This bar steadies the tops of the two pins on which a drone's propeller blades fold. The pins stand 32 mm either side of the rotor axis; each ends in a shoulder and a 7.95 mm spigot, 5.5 mm high, with an M5 thread for a screw and a 15 mm washer. Spring washers of 20 mm diameter press on the bar from below, round the pins. Each pin pulls outward with 1.4 kN at full speed. The finished propeller is fixed to the motor by four M3 cap screws with 5.5 mm heads at (±11.7, ±4.3) mm, which have to pass the bar from above. Yearly need is 4,000, for use in spray.

The propeller should be complete before it goes on the motor, so the bar needs an opening for four screws and their key. One slot, 42 x 15 mm, passes all the heads with about 0.5 mm to spare at the sides. It ends 1 mm short of the spring washers, which therefore bear on whole metal.

Beside the slot two strips of 3.5 x 6 mm remain. They carry 1.4 kN at 33 MPa, which is low for 6061-T6. The thickness of 6 mm is also 0.5 mm more than the spigot's height, so the screw clamps the bar on the pin's shoulder and not on the spigot's end. Outline and slot are laser-cut from plate; the two 8 mm holes are reamed, because they hold the pins parallel.

The model, in CadQuery:

```python
"""Upper hub bar. The hub screws pass through its slot, so the propeller is built and balanced on the bench."""

import cadquery as cq

PIVOT_R = 32
BAR_T = 6
BAR_W = 22
BAR_L = 84
PIVOT_SPIGOT_D = 8
BAR_SLOT = (42, 15)

bar = (
    cq.Workplane("XY")
    .box(BAR_L, BAR_W, BAR_T, centered=(True, True, False))
    .edges("|Z")
    .chamfer(5)
    .edges("|Z")
    .fillet(2)
    .faces(">Z")
    .workplane()
    .slot2D(*BAR_SLOT)
    .cutThruAll()
    .faces(">Z")
    .workplane()
    .pushPoints([(-PIVOT_R, 0), (PIVOT_R, 0)])
    .hole(PIVOT_SPIGOT_D)
)

result = bar
```
